- Carries an encoder magnet on the rear shaft of a small servo motor.
- The shaft is 4 mm across and stands 6.7 mm out of the motor's rear face.
- The magnet is a disc, 6 mm across and 2.5 mm thick, magnetised across its diameter. Its outer face belongs 9.2 mm from the motor, centred on the shaft.
- A circuit board with the sensor chip begins 12 mm from the motor.
- The hub must not short-circuit the magnet's field.
- Up to 2,200 rpm, with no load except its own inertia; dry, closed room.

Steel round the magnet would draw its field away from the chip, so the hub is brass. C360 also turns cleanly.

Pocket and shaft bore are cut in one chucking, which keeps the magnet centred on the shaft. They are 6.03 and 4.03 mm wide: 0.03 mm for adhesive, and little room to sit off centre.

The pocket is as deep as the magnet, 2.5 mm, so the magnet lies flush and its back rests on the shaft's end. That sets its distance from the motor without a gauge.

At 8 mm long, the hub holds 5.5 mm of shaft and stays 1.2 mm clear of the motor's face. Its 8 mm diameter leaves a wall of about 1 mm round the magnet. Small chamfers at both mouths guide shaft and magnet in.

CAD program (CadQuery, mm):

```python
"""Magnet hub. Origin: the middle of the face toward the encoder chip."""

import cadquery as cq

LEAD = 0.3  # lead-in of pocket and shaft bore
MOTOR_SHAFT_D = 4
HUB_D, HUB_H, MAGNET_D, MAGNET_H, GLUE = 8, 8, 6, 2.5, 0.03


def lathe(*points):
    """A solid of revolution about z from its (radius, z) corners."""
    return cq.Workplane("XZ").polyline(points).close().revolve(360, (0, 0), (0, 1))


r, pocket, bore = HUB_D / 2, (MAGNET_D + GLUE) / 2, (MOTOR_SHAFT_D + GLUE) / 2
hub = lathe(
    (pocket + LEAD, 0),
    (r, 0),
    (r, HUB_H),
    (bore + LEAD, HUB_H),
    (bore, HUB_H - LEAD),
    (bore, MAGNET_H),
    (pocket, MAGNET_H),
    (pocket, LEAD),
)

result = hub
```
